- Joins a robot's wrist to its forearm tube, so that the wrist can be taken off. A wire bundle with its plug passes through.
- Datum: the wrist's face, 78 mm across. It has a 54 mm pilot bore 3 mm deep, eight M3 threads on a 64 mm circle at 22.5° and every 45°, and a 3 mm dowel at 0° that stands out 2.5 mm.
- Tube: its end lies 3 mm from the datum; 75 mm outside, bored 70 mm for 25 mm.
- Six countersunk holes for M3 in the tube, 15 mm from the datum, at −90°, −45°, 0°, 45°, 90° and 135°.
- Once the tube is on, nothing inside it can be reached.
- Bending about 16 N m in steady use, 60 N m if the elbow's and wrist's brakes slip together. Twist about 17 N m.
- 2,000 a year.

Because the tube hides the wrist's screws, the flange goes on the wrist first and the tube is then fixed from outside. That calls for a sleeve with two sets of fastenings that don't cross.

The sleeve is 69.94 mm across, a sliding fit, and 24 mm long. Eight flutes, 7 mm wide, run down it so that the M3 heads and a straight driver reach the 3 mm rim. The six radial M3 threads sit on the lands between the flutes, where the wall is 11 mm thick. Behind a flute 4.5 mm remain.

At 60 N m the most loaded face screw sees 2 × 60 / (8 × 0.032) = 470 N. The twist puts about 80 N on each radial screw.

I turn it from thick 6061-T6 tube, with a 48 mm bore for the wires. The rim tapers from 77.4 mm at the wrist to the tube's 75 mm. Black anodising finishes it.

CAD program (CadQuery, mm):

```python
"""Forearm flange."""

import math
import cadquery as cq

SLIP = 0.03
LEAD_IN, EDGE = 0.5, 0.3
CLEARANCE = {2: 2.4, 2.5: 2.9, 3: 3.4, 4: 4.5, 8: 9}
DOWEL = 3
DOWEL_HOLE = 3.2
PILOT_HEIGHT = 2


class Joint:
    """Sizes of the joint unit at the wrist. Its z levels are the unit's own; this part's z = 0 is the wrist's face, where the unit's branch ends."""

    def __init__(s):
        s.branch_d = s.d - 1


class Small(Joint):
    d = 79
    circle, count, screw, pilot = 64, 8, 3, 54  # coupling


S = Small()
FORE_TUBE = 75
FORE_RIM = 3
FORE_SEAT = 70
FORE_SLEEVE = 24
FORE_BORE = 48
FORE_FLUTE = 7
FORE_SLIP = 0.06
SLEEVE_SCREW_LEVEL = 12
SLEEVE_SCREW_ANGLES = (-90, -45, 0, 45, 90, 135)  # between the flutes; the wrist goes on one way only
CHAMFER = 1


def on_circle(radius, angle, z=0):
    return (radius * math.cos(math.radians(angle)), radius * math.sin(math.radians(angle)), z)


def beside(radius, angle, z):
    return cq.Plane(on_circle(radius, angle, z), xDir=on_circle(1, angle + 90), normal=on_circle(1, angle))


pilot, sleeve, end = S.pilot - SLIP, FORE_SEAT - FORE_SLIP, FORE_RIM + FORE_SLEEVE

# Half section, from the bore's lower edge outward and up
part = (
    cq.Workplane("XZ")
    .polyline([
        (FORE_BORE / 2, -PILOT_HEIGHT + CHAMFER),
        (FORE_BORE / 2 + CHAMFER, -PILOT_HEIGHT),
        (pilot / 2 - LEAD_IN, -PILOT_HEIGHT),
        (pilot / 2, -PILOT_HEIGHT + LEAD_IN),
        (pilot / 2, 0),
        (S.branch_d / 2 - EDGE, 0),
        (S.branch_d / 2 - EDGE, LEAD_IN),
        (FORE_TUBE / 2, FORE_RIM),
        (sleeve / 2, FORE_RIM),
        (sleeve / 2, end - CHAMFER),
        (sleeve / 2 - CHAMFER, end),
        (FORE_BORE / 2 + CHAMFER, end),
        (FORE_BORE / 2, end - CHAMFER),
    ])
    .close()
    .revolve(360, (0, 0, 0), (0, 1, 0))
)

# Flutes that open outward, with a coupling screw in each
flutes = (
    cq.Workplane("XY", origin=(0, 0, FORE_RIM))
    .polarArray((S.circle - FORE_FLUTE) / 2 + 15, 180 / S.count, 360, S.count)
    .slot2D(30, FORE_FLUTE)
    .extrude(FORE_SLEEVE)
)
screws = (
    cq.Workplane("XY")
    .polarArray(S.circle / 2, 180 / S.count, 360, S.count)
    .circle(CLEARANCE[S.screw] / 2)
    .extrude(FORE_RIM)
)
dowel = cq.Workplane("XY").center(S.circle / 2, 0).circle(DOWEL_HOLE / 2).extrude(DOWEL + 0.5)
part = part.cut(flutes).cut(screws).cut(dowel)

# Sleeve screws
for angle in SLEEVE_SCREW_ANGLES:
    face = beside(FORE_SEAT / 2, angle, FORE_RIM + SLEEVE_SCREW_LEVEL)
    part = part.cut(cq.Workplane(face).circle(3 / 2).extrude(-((FORE_SEAT - FORE_BORE) / 2 + 1)))

result = part
```
